This is the gantry's base in a desktop router; it travels under the table. Datum: the lead screw's axis, with y from the base's middle.

The table is 30 mm above the axis; side rails reach 5 mm above it. Stops 490 mm apart must leave 400 mm of travel. Two bushing housings (x ±130) and a nut block (x 0) hang below, their top faces at 12 mm. Housing threads: M5 at ±21.5, ±22; 4 mm dowels at (21.5, 36) and (-21.5, -36). Block: M5 at x ±14.5, dowels there at y 9.

Uprights meet the ends at x -200 and 178, 19.5 mm up: M6 at y -27, 0, 27, dowels at ±38. A chain bracket on top takes M4 at x -174, y -18 and 8.

Loads: 10 kg of gantry, 50 N cutting, 240 N against a stop. 3,000 yearly.

The stops leave 490 - 400 = 90 mm for the width, and the uprights give a length of 378 mm. Between rails and table there are 25 mm of height. I use 15 mm, which clears the table by 3 mm and the rails by 7 mm, and leaves 4.5 mm of metal above and below the M6 threads in the ends.

It is a solid 6063 extrusion, sawn, with its ends and underside milled, because those faces set the uprights and the nut's height.

The M5 heads are 5 mm high and would hit the table, so they sink into 5.5 mm counterbores. Dowel holes are reamed to 3.98 mm, so that the 4 mm pins stay pressed in here and the other pieces slide onto them.

Strength is no issue. Some 125 N at the left upright, 70 mm outside the bushings, and a sideways cut together give about 13 N m, or roughly 5 MPa across the screw holes.

The part in CadQuery (millimetres):

```python
"""Cross plate. Its underside is z = 0, 12 mm above the lead screw's axis."""

import cadquery as cq

Y_ROD_X = 130
GANTRY_X, GANTRY_Y, GANTRY_SPAN = -11, 420, 378
CROSS_W = 90
CROSS_T = 15
CROSS_Y = GANTRY_Y + CROSS_W / 2
CROSS_SCREW_Y, CROSS_DOWEL_Y = (-27, 0, 27), (-38, 38)
DOWEL_D, DOWEL_L, DOWEL_PROUD, DOWEL_FIT, HOUSING_DOWEL_Y, NUT_DOWEL_Y = 4, 12, 5, 0.02, 36, 9  # ISO 2338
HOUSING_SCREW = (21.5, 22)
NUT_BLOCK_SCREW = 14.5
LEFT_X, RIGHT_X = GANTRY_X - GANTRY_SPAN / 2, GANTRY_X + GANTRY_SPAN / 2
BRACKET_Y = 460
BRACKET_SCREW = (26, 13)
PITCH = {4: 0.7, 6: 1}
CLEAR = {5: 5.5}
LEAD_IN = 0.4
SIDES = (-1, 1)

TOP = cq.Workplane("XY", origin=(0, 0, CROSS_T))
UNDERSIDE = cq.Workplane(cq.Plane((0, 0, 0), (1, 0, 0), (0, 0, -1)))  # its y runs along -Y
LEFT_END = cq.Workplane(cq.Plane((LEFT_X, 0, CROSS_T / 2), (0, 1, 0), (-1, 0, 0)))
RIGHT_END = cq.Workplane(cq.Plane((RIGHT_X, 0, CROSS_T / 2), (0, 1, 0), (1, 0, 0)))


def tapped_holes(body, face, spots, d, depth):
    """Blind tapped holes, each with its tap drill's hole below the thread."""
    body = body.copyWorkplane(face).pushPoints(spots).hole(d, depth)
    return body.copyWorkplane(face).pushPoints(spots).hole(d - PITCH[d], depth + 3 * PITCH[d])


def dowel_holes(body, face, spots):
    """A dowel is pressed into the cross plate, and slides into the piece that it locates."""
    d, depth = DOWEL_D - DOWEL_FIT, DOWEL_L - DOWEL_PROUD + 1
    sink = DOWEL_D + 2 * LEAD_IN
    reamed = (
        cq.Workplane("XZ")
        .polyline([
            (0, 0),
            (sink / 2, 0),
            (d / 2, -(sink - d) / 2),
            (d / 2, -depth),
            (0, -depth - 0.3 * d),  # the drill's point
        ])
        .close()
        .revolve(360, (0, 0), (0, 1))
        .val()
    )
    return body.copyWorkplane(face).pushPoints(spots).cutEach(lambda loc: reamed.moved(loc), True)


HOUSING_SCREWS = [(a * HOUSING_SCREW[0], b * HOUSING_SCREW[1]) for a in SIDES for b in SIDES]
CROSS_TOP_SCREWS = [(s * Y_ROD_X + x, y) for s in SIDES for x, y in HOUSING_SCREWS] + [(s * NUT_BLOCK_SCREW, 0) for s in SIDES]
HOUSING_DOWELS = [(s * HOUSING_SCREW[0], s * HOUSING_DOWEL_Y) for s in SIDES]
NUT_DOWELS = [(s * NUT_BLOCK_SCREW, NUT_DOWEL_Y) for s in SIDES]
CROSS_DOWELS = [(s * Y_ROD_X + x, y) for s in SIDES for x, y in HOUSING_DOWELS] + NUT_DOWELS
HEAD_POCKET = {5: (9.5, 5.5)}
BRACKET_SCREWS = [(LEFT_X + BRACKET_SCREW[0], BRACKET_Y - CROSS_Y + s * BRACKET_SCREW[1]) for s in SIDES]
GROOVES = [(y, CROSS_T) for y in (-30, -10, 10, 30)] + [(s * CROSS_W / 2, z) for s in SIDES for z in (4, 10)]

# the extruded section
piece = (
    cq.Workplane("XY", origin=(LEFT_X, 0, 0))
    .box(GANTRY_SPAN, CROSS_W, CROSS_T, centered=(False, True, False))
    .edges("|X")
    .fillet(0.6)
)
piece = piece.cut(
    cq.Workplane("YZ", origin=(LEFT_X, 0, 0)).pushPoints(GROOVES).circle(0.6).extrude(GANTRY_SPAN)
)

# housing screws
piece = (
    piece.copyWorkplane(TOP)
    .pushPoints(CROSS_TOP_SCREWS)
    .cboreHole(CLEAR[5], *HEAD_POCKET[5], depth=CROSS_T)
)

# left end, right end and bracket screws
for end in (LEFT_END, RIGHT_END):
    piece = tapped_holes(piece, end, [(y, 0) for y in CROSS_SCREW_Y], 6, 17)
piece = tapped_holes(piece, TOP, BRACKET_SCREWS, 4, 9.5)

# dowels
piece = dowel_holes(piece, UNDERSIDE, [(x, -y) for x, y in CROSS_DOWELS])
for end in (LEFT_END, RIGHT_END):
    piece = dowel_holes(piece, end, [(y, 0) for y in CROSS_DOWEL_Y])

result = piece
```
